Two identical pulleys carry the drive from a servo motor to the reducer that bends a robot's wrist, at 1:1, up to 5,500 rpm and a peak of 2.1 N·m. Both shafts are 10 mm, with a 3 mm key whose top lies 6.2 mm from the axis and which engages over at least 8.5 mm; they stand 335 mm apart, adjustable by 1.5 each way, and the belt is an HTD 5M, 770 long and 9 wide. Between the casting's floor and the cover there are 13.5 mm, within a circle of 40 mm round each shaft, and at two per arm 3,000 pulleys are needed a year.

The belt's length less twice the centre distance, 770 − 670 = 100 mm, is one turn of each pulley: 20 teeth at 5 mm pitch, 30.7 mm over the tips.

The peak torque pulls the belt with 2.1/0.0159 = 132 N and presses the key's flank with 420 N over 8.5×1.2 mm, or 41 MPa. Aluminium 6061-T6 bears that, and adds little inertia at 5,500 rpm. The blank is turned, then grooved, and the keyway is broached.

Each pulley has a single rim, 34.7 across and 1 thick. Mounted facing each other, the two rims hold the belt between them, and a pulley is only 10.5 wide in its 13.5 mm of room. With no space for a hub, an M3 set screw goes in radially at the bottom of a tooth groove and bears on the key. It has 6.8 mm of metal there, so a 6 mm screw stays below the belt.

The model, in FreeCAD:

```python
"""Bend pulley."""

import math
import FreeCAD as App
import Part
from FreeCAD import Vector

SERVO_SHAFT = 10
KEY, KEYWAY_TO = 3, 6.4  # DIN 6885 key on a 10 shaft
BELT_PITCH = 5
PULLEY_WIDTH = 9.5
GROOVE_R, GROOVE_DEPTH, GROOVE_MOUTH, TIP_R = 1.6, 2.16, 4.2, 0.48  # ISO 13050 H5M groove
BEND_TEETH = 20


def polar(r, angle, centre=Vector(0, 0, 0)):
    return centre + Vector(r * math.cos(math.radians(angle)), r * math.sin(math.radians(angle)), 0)


def pulley_r(teeth):
    """Radius over the tips of an HTD 5M pulley."""
    return teeth * BELT_PITCH / math.tau - 0.57


def toothing(teeth):
    """A pulley's outline: round grooves that flare into rounded tips."""
    r = pulley_r(teeth)
    tips = r - TIP_R + 0.03
    half = math.degrees(math.asin(GROOVE_MOUTH / 2 / tips))
    tip = polar(tips, -half)
    hollow = Vector(r - GROOVE_DEPTH + GROOVE_R, 0, 0)

    # Each tip runs from the flat between two grooves to the flank, which is tangent to tip and groove
    across = hollow - tip
    flat = -180 / teeth
    flank = math.degrees(math.atan2(across.y, across.x) + math.asin((TIP_R + GROOVE_R) / across.Length)) - 90
    side = [polar(TIP_R, angle, tip) for angle in (flat, (flat + flank) / 2, flank)]
    side.append(polar(-GROOVE_R, flank, hollow))
    groove = side + [Vector(r - GROOVE_DEPTH, 0, 0)] + [Vector(p.x, -p.y, 0) for p in reversed(side)]
    groove.append(App.Rotation(Vector(0, 0, 1), 360 / teeth).multVec(side[0]))

    edges = []
    for k in range(teeth):
        turn = App.Rotation(Vector(0, 0, 1), 360 * k / teeth)
        p = [turn.multVec(point) for point in groove]
        edges += [
            Part.Arc(p[0], p[1], p[2]).toShape(),
            Part.LineSegment(p[2], p[3]).toShape(),
            Part.Arc(p[3], p[4], p[5]).toShape(),
            Part.LineSegment(p[5], p[6]).toShape(),
            Part.Arc(p[6], p[7], p[8]).toShape(),
            Part.LineSegment(p[8], p[9]).toShape(),
        ]
    return Part.Face(Part.Wire(edges))


def grooved(blank, teeth):
    size = 3 * pulley_r(teeth)
    around = Part.makeBox(size, size, PULLEY_WIDTH, Vector(-size / 2, -size / 2, 0))
    around = around.cut(toothing(teeth).extrude(Vector(0, 0, PULLEY_WIDTH)))
    return blank.cut(around).removeSplitter()


def pulley_blank(teeth, lead=0.3):
    """Each pulley has one rim; the two of a belt face each other."""
    r = pulley_r(teeth)
    rim = r + 2
    bore = SERVO_SHAFT / 2
    profile = [
        (bore + lead, -1),
        (rim - lead, -1),
        (rim, -1 + lead),
        (rim, -lead),
        (rim - lead, 0),
        (r, 0),
        (r, PULLEY_WIDTH - lead),
        (r - lead, PULLEY_WIDTH),
        (bore + lead, PULLEY_WIDTH),
        (bore, PULLEY_WIDTH - lead),
        (bore, -1 + lead),
    ]
    points = [Vector(x, 0, z) for x, z in profile]
    half = Part.Face(Part.makePolygon(points + points[:1]))
    return half.revolve(Vector(0, 0, 0), Vector(0, 0, 1), 360)


teeth = BEND_TEETH

pulley = grooved(pulley_blank(teeth), teeth)

keyway = Part.makeBox(KEYWAY_TO - 3.2, KEY, PULLEY_WIDTH + 1, Vector(3.2, -KEY / 2, -1))
pulley = pulley.cut(keyway)

# Radial screw hole along X, into the keyway
hole = Part.makeCylinder(3 / 2, 20 - 6)
hole.Placement = App.Placement(Vector(6, 0, PULLEY_WIDTH / 2), App.Rotation(Vector(1, 1, 1), 120))
pulley = pulley.cut(hole)

result = pulley
Part.show(result)
```
